Insulating block that holds three live plug-in contacts in a steel switch box. Datum: the middle contact's centre, on the inside of the box's back; x runs toward the switch, y across.

- Box: earthed, 187 mm wide inside, with a 55 × 150 mm window centred on the datum. M4 tapped collars, 5.5 mm across and 1.3 mm high, at y = ±86.
- Contacts: at y = 0 and ±48, each 16 mm in x and 18 mm in y. They go out through the block, fixed to their links.
- Links: copper, 14 × 1.9 mm, undersides at 13.5 mm, starting at x = −27. Holes of 5.5 mm at x = ±21; screw heads end 6.1 mm above the undersides.
- Insulating sheet over the links: underside at 22 mm, 4 mm holes at y = ±24.
- The next moulding starts at x = 34, 1.9 mm above the box's back, with gaps 21 mm wide at y = ±24 as far as x = 59. Rivet heads stand on the back from x = 48.
- 480 V. Plugging pushes each contact inward with about 2 × 40 N × tan 50° = 95 N.
- 3,000 a year.

Three contacts at 480 V have to pass through an earthed steel back and stay where the bars are. The block is compression moulded in BMC, a glass-filled polyester, so slots, ribs, grooves and insert seats come out of one tool with 1° of draft, the seats with half that.

- **Slots:** 17.5 × 19 mm at the deck, so each contact drops through with its link, and the link rests on the deck at both ends.
- **Seats:** six tapered holes, 8.5 mm deep, take M5 brass inserts and leave 5 mm of BMC beneath. Two inserts share the 95 N push.
- **Grooves:** pockets 9 mm deep in the underside, between the contacts and outside the outer two, lengthen the surface path straight across the underside. They don't touch the shortest paths, which run over the end toward the switch, where the links pass the block's edge: 34 mm from link to link, past the ends of the ribs, and 15 mm from a link down to the box. Both are too short: at 480 V, feeder equipment in the US keeps 50.8 mm over surfaces between phases and 25.4 mm to earthed metal. So the two middle ribs must run on to x = 42 and reach down to the box's back there; the path over them is then 34 + 2 × 8.5 = 51 mm. The end also needs a lip on the box's back, 1.5 mm thick, as wide as the block and out to x = 47, under the next moulding. It makes the path down to the box 7.5 + 1.5 + 4.5 + 14 + 1.5 = 29 mm, and 12 + 13 + 1.5 = 26.5 mm from where a link bridges the gap between the mouldings.
- **Ribs:** they stand 8.5 mm above the deck, part the links and carry the sheet 2.4 mm clear of the screw heads.
- **Ends:** 6 mm thick, with recesses that let the block sit flat over the box's collars.

The part in CadQuery (millimetres):

```python
"""Stab block. Its origin is the datum; DECK and SHIELD_Z count from the outside of the box's back, G16 lower."""

import cadquery as cq

G16 = 1.52
DRAFT = 1
M4_CLEAR = 4.5
COLLAR = 1.3
STAB_X = 77
BLOCK_FIXINGS = [(STAB_X, -86), (STAB_X, 86)]
PITCH = 48
POLES = (-PITCH, 0, PITCH)
DECK, FLOOR = 15, 6  # the face that the live parts lie on; the insulators' floor
STAB_W = 16
STAB_ROOT = 18
LINK_SCREWS = (STAB_X - 21, STAB_X + 21)
INSERT_SEAT = (3.45, 3.53, 8.5)
SHIELD_Z, SHIELD_SCREWS = 23.5, [(0, -PITCH / 2), (0, PITCH / 2)]
RIB = 3


def rounded(width, height, radius, y=0):
    """A rectangle with round corners, centred at y."""
    sketch = cq.Sketch().rect(width, height).vertices().fillet(radius).reset()
    return sketch.moved(cq.Location(cq.Vector(0, y, 0)))


def stab_pockets():
    """The pocket and slot of each stab, the creepage grooves, and the room for the box's collars."""
    pockets = (
        cq.Workplane("XY")
        .placeSketch(
            *[rounded(28, 21, 1.5, y) for y in POLES],
            *[rounded(28, 13, 1.5, y) for y in (-PITCH / 2, PITCH / 2)],
            *[rounded(28, 9, 1.5, y) for y in (-68, 68)],
        )
        .extrude(9, taper=DRAFT)
    )
    slots = (
        cq.Workplane("XY")
        .placeSketch(*[rounded(STAB_W + 2, STAB_ROOT + 1.5, 1, y) for y in POLES])
        .extrude(DECK - G16, taper=DRAFT)
    )
    collars = (
        cq.Workplane("XY")
        .pushPoints([(0, y) for _, y in BLOCK_FIXINGS])
        .circle(3.2)
        .extrude(COLLAR + 0.5)
    )
    return pockets.union(slots).union(collars)


outline = (
    cq.Sketch()
    .rect(66, 164)
    .rect(20, 183)
    .clean()
    .vertices("<X or >X or <Y or >Y")
    .fillet(4)
    .reset()
)
block = cq.Workplane("XY").placeSketch(outline).extrude(FLOOR, taper=DRAFT)
block = block.union(
    cq.Workplane("XY", origin=(0, 0, FLOOR))
    .placeSketch(rounded(63, 154, 3))
    .extrude(DECK - G16 - FLOOR, taper=DRAFT)
)

# Ribs part the links and carry the shield
ribs = (
    cq.Sketch()
    .rarray(1, PITCH, 1, 4)
    .rect(60, RIB)
    .reset()
    .push([(-29.5, 0)])
    .rect(RIB, 3 * PITCH + RIB)
    .reset()
    .clean()
)
block = block.union(
    cq.Workplane("XY", origin=(0, 0, DECK - G16))
    .placeSketch(ribs)
    .extrude(SHIELD_Z - DECK, taper=DRAFT)
)
boss = cq.Solid.makeCone(4.7, 4.5, SHIELD_Z - DECK)
block = block.union(
    cq.Workplane("XY", origin=(0, 0, DECK - G16))
    .pushPoints(SHIELD_SCREWS)
    .eachpoint(lambda loc: boss.moved(loc), True)
)
block = block.cut(
    cq.Workplane("XY", origin=(0, 0, SHIELD_Z - G16))
    .pushPoints(SHIELD_SCREWS)
    .circle(1.45)
    .extrude(-9.5)
)

block = block.cut(stab_pockets())
block = block.cut(
    cq.Workplane("XY")
    .pushPoints([(0, y) for _, y in BLOCK_FIXINGS])
    .circle(M4_CLEAR / 2)
    .extrude(DECK)
)
seat = cq.Solid.makeCone(*INSERT_SEAT)
block = block.cut(
    cq.Workplane("XY", origin=(0, 0, DECK - G16 - INSERT_SEAT[2]))
    .pushPoints([(x - STAB_X, y) for x in LINK_SCREWS for y in POLES])
    .eachpoint(lambda loc: seat.moved(loc), True)
)

result = block
```
